- Closes the front of a 42 mm DC motor, holds the rotor's front bearing and carries the motor on its gearbox.
- Datum: the joint with the gearbox, z = 0, z rearward. Angles count from the motor's lead exit.
- Gearbox: a 22 mm centring hole, 3 mm deep; four M3 screws on a 32 mm circle at 45, 135, 225 and 315°, reaching z = 7.
- Tube: 42 mm outside, 38 mm bore, starts at z = 5.
- Two M3 tie screws come from the rear on the same circle, at 90 and 270°, down to z = 1.
- Bearing 5 × 16 × 5 at z = 0.5 to 5.5, pushed forward by a light spring.
- An 11.5 mm pinion on the shaft must pass through.
- A round key, 3.85 mm across, at radius 18 and 0°, reaches forward to z = 5.9. Its holder starts at z = 8.3.
- Torque 0.8 Nm in a reversal.
- 20,000 pieces a year.

Six screw lugs, a bearing boss and two pilots on one plate would be slow to mill. At 20,000 a year zinc die casting gives them at once, with 1° of draft outside and 2° inside. The fits and their shoulders are turned, the threads tapped.

The bearing seat, 16.01 mm, and the tube spigot, 37.96 mm across and 3 mm long, are cut in one chucking. That centres the rotor in the tube. The 21.96 mm pilot follows from the other side.

A 12.2 mm hole lets the pinion through with 0.35 mm all round and leaves a ledge that stops the bearing's outer ring. The floor is 2.5 mm thick. A 20 mm boss rises from it to z = 6 and supports the bearing over its whole width.

The lugs reach z = 8, so all six M3 threads run through 8 mm of metal. Conical mouths catch the long tie screws. A gap about 4 mm wide in the spigot takes the key and sets the shield's angle.

The part in FreeCAD (millimetres):

```python
"""Front shield."""

import math
import FreeCAD as App
import Part
from FreeCAD import Vector

BODY_D = 42
SHIELD_L = 5
MARK_W, MARK_L, MARK_DEPTH, MARK_ANGLE = 2.4, 2.8, 1.2, 290
SEAM, LEAD_IN, CORNER_R = 0.2, 0.4, 0.2
SPIGOT_PLAY = 0.04
FRONT_SEAT_PLAY = 0.01
M3 = (3, 0.5)
TIE_SINK_D = 3.7
BOLT_CIRCLE = 32  # the gearbox screws and the tie screws
STOCK, DRAFT_OUT, DRAFT_IN, CAST_R, LUG_R = 0.4, 1, 2, 0.5, 1
MOTOR_PILOT_D, MOTOR_PILOT_L = 22, 2
LUG_W = 6
SHIELD_MOUTH = 34.6
BOSS_D = 20
SUN_HOLE = 12.2
FRONT_FLOOR, FRONT_SPIGOT_L, FRONT_SEAT_Z, FRONT_BOSS_Z = 2.5, 3, 0.5, 6
M3_CORE = (2, 6)
FACE_ANGLES = (45, 135, 225, 315)
TIE_ANGLES = (90, 270)
TUBE_BORE = 38
KEY_R = 18
KEY_D = 4
ROTOR_BEARING = (5, 16, 5)
LEAD_ANGLE = 0
ORIGIN, AXIS_Z = Vector(0, 0, 0), Vector(0, 0, 1)


def turned(*corners):
    """Half section revolved about z: corners as (diameter, z) or (diameter, z, fillet radius)."""
    points = [Vector(c[0] / 2, 0, c[1]) for c in corners]
    bends = []
    for i, corner in enumerate(corners):
        p = points[i]
        if len(corner) == 2:
            bends.append((p, None, p))
            continue
        radius = corner[2]
        back = (points[i - 1] - p).normalize()
        ahead = (points[(i + 1) % len(points)] - p).normalize()
        half = back.getAngle(ahead) / 2
        middle = (back + ahead).normalize()
        setback = radius / math.tan(half)
        bends.append((p + back * setback, p + middle * (radius / math.sin(half) - radius), p + ahead * setback))
    edges = []
    for i, (start, middle, stop) in enumerate(bends):
        edges.append(Part.LineSegment(bends[i - 1][2], start).toShape())
        if middle is not None:
            edges.append(Part.Arc(start, middle, stop).toShape())
    return Part.Face(Part.Wire(edges)).revolve(ORIGIN, AXIS_Z, 360)


def around(shape, angles):
    return [shape.rotated(ORIGIN, AXIS_Z, a) for a in angles]


def lean(length, angle):
    """What a diameter gains or loses by draft over that length."""
    return 2 * length * math.tan(math.radians(angle))


def drafted_block(r, z, length, width, height):
    """A block centred at r on the x axis, narrowing by draft from z to z + height."""
    wires = []
    for level, loss in ((z, 0), (z + height, lean(abs(height), DRAFT_IN))):
        x, y = (length - loss) / 2, (width - loss) / 2
        wires.append(Part.makePolygon([Vector(r - x, -y, level), Vector(r + x, -y, level), Vector(r + x, y, level),
                                       Vector(r - x, y, level), Vector(r - x, -y, level)]))
    return Part.makeLoft(wires, True, True)


def spigot_cut(d, shoulder, end):
    """What the lathe takes off round a spigot, from its shoulder to its chamfered end."""
    way = 1 if end > shoulder else -1
    return turned((d, shoulder, CORNER_R), (BODY_D - 4 * SEAM, shoulder), (BODY_D + 2, shoulder - way * (1 + 2 * SEAM)),
                  (BODY_D + 2, end + way), (d - 2 * LEAD_IN - 2, end + way), (d, end - way * LEAD_IN))


def seat_cut(d, floor, mouth):
    """A bored bearing seat with its lead-in."""
    way = 1 if mouth > floor else -1
    return turned((0, floor), (d, floor, CORNER_R), (d, mouth - way * LEAD_IN), (d + 2 * LEAD_IN, mouth), (0, mouth))


def cored_room(mouth, floor, end, lug_r, lug_w, lug_angles):
    """The drafted room in a casting, from its floor to its mouth at the end: round, less its lugs."""
    depth = end - floor
    grow = lean(depth, DRAFT_IN)
    room = Part.makeCone((mouth - grow) / 2, mouth / 2, depth, Vector(0, 0, floor))
    room = room.rotated(ORIGIN, AXIS_Z, lug_angles[0])
    lug = Part.makeCone((lug_w + grow) / 2, lug_w / 2, depth, Vector(lug_r + lug_w / 2, 0, floor))
    room = room.cut(around(lug, lug_angles))
    upright = [e for e in room.Edges if e.BoundBox.ZLength > 1
               and math.hypot(e.CenterOfMass.x, e.CenterOfMass.y) > mouth / 2 - 0.5]
    room = room.makeFillet(LUG_R, upright)
    bottom = min(room.Faces, key=lambda f: f.CenterOfMass.z)
    return room.makeFillet(CAST_R, bottom.Edges)


def core_pins(core, r, angles, z):
    """The tapered holes that core pins leave, entering at z."""
    d, length = core
    pin = Part.makeCone((d - lean(length, DRAFT_IN)) / 2, d / 2, length, Vector(r, 0, z - length))
    return around(pin, angles)


def front_shield_casting():
    """Parted at the shoulder; six lugs take the gearbox screws and the tie screws, a gap in the spigot takes the key, and the middle hole passes over the pinion."""
    parting, end = SHIELD_L + STOCK, SHIELD_L + FRONT_SPIGOT_L
    pilot_d, spigot_d, seat_d = MOTOR_PILOT_D + 2 * STOCK, TUBE_BORE + 2 * STOCK, ROTOR_BEARING[1] - 2 * STOCK
    seat = FRONT_SEAT_Z + STOCK
    casting = turned((0, -MOTOR_PILOT_L), (pilot_d - lean(MOTOR_PILOT_L, DRAFT_OUT), -MOTOR_PILOT_L), (pilot_d, -STOCK),
                     (BODY_D - lean(parting + STOCK, DRAFT_OUT), -STOCK), (BODY_D, parting), (spigot_d, parting),
                     (spigot_d - lean(FRONT_SPIGOT_L, DRAFT_OUT), end), (0, end))
    casting = casting.cut(cored_room(SHIELD_MOUTH, FRONT_FLOOR, end, (BOLT_CIRCLE - LUG_W) / 2, LUG_W,
                                     FACE_ANGLES + TIE_ANGLES))
    casting = casting.cut(core_pins(M3_CORE, BOLT_CIRCLE / 2, FACE_ANGLES + TIE_ANGLES, end))
    sink = Part.makeCone(0, TIE_SINK_D / 2, TIE_SINK_D / 2, Vector(BOLT_CIRCLE / 2, 0, end - TIE_SINK_D / 2))
    casting = casting.cut(around(sink, TIE_ANGLES))
    key_gap = drafted_block(KEY_R, end, 2 * KEY_D, KEY_D + lean(FRONT_SPIGOT_L, DRAFT_IN), STOCK - FRONT_SPIGOT_L)
    casting = casting.cut(around(key_gap, [LEAD_ANGLE]))
    boss = turned((0, FRONT_BOSS_Z), (BOSS_D, FRONT_BOSS_Z),
                  (BOSS_D + lean(FRONT_BOSS_Z - FRONT_FLOOR, DRAFT_IN), FRONT_FLOOR, CAST_R), (BOSS_D + 3, FRONT_FLOOR),
                  (BOSS_D + 3, FRONT_FLOOR - 1), (0, FRONT_FLOOR - 1))
    casting = casting.fuse(boss).removeSplitter()
    bore = turned((0, FRONT_BOSS_Z), (seat_d + lean(FRONT_BOSS_Z - seat, DRAFT_IN), FRONT_BOSS_Z), (seat_d, seat),
                  (SUN_HOLE + lean(seat + MOTOR_PILOT_L, DRAFT_IN), seat), (SUN_HOLE, -MOTOR_PILOT_L), (0, -MOTOR_PILOT_L))
    casting = casting.cut(bore)
    mark = drafted_block(BODY_D / 2, -STOCK, 2 * MARK_DEPTH, MARK_W, MARK_L + STOCK)
    return casting.cut(around(mark, [MARK_ANGLE]))


pilot_d, end = MOTOR_PILOT_D - SPIGOT_PLAY, SHIELD_L + FRONT_SPIGOT_L
shield = front_shield_casting()
shield = shield.cut(spigot_cut(TUBE_BORE - SPIGOT_PLAY, SHIELD_L, end))
shield = shield.cut(spigot_cut(pilot_d, 0, -MOTOR_PILOT_L))
shield = shield.cut(seat_cut(ROTOR_BEARING[1] + FRONT_SEAT_PLAY, FRONT_SEAT_Z, FRONT_BOSS_Z))
hole = Part.makeCylinder(M3[0] / 2, 3 * end, Vector(BOLT_CIRCLE / 2, 0, -end))
shield = shield.cut(around(hole, FACE_ANGLES + TIE_ANGLES))

result = shield.removeSplitter()
Part.show(result)
```
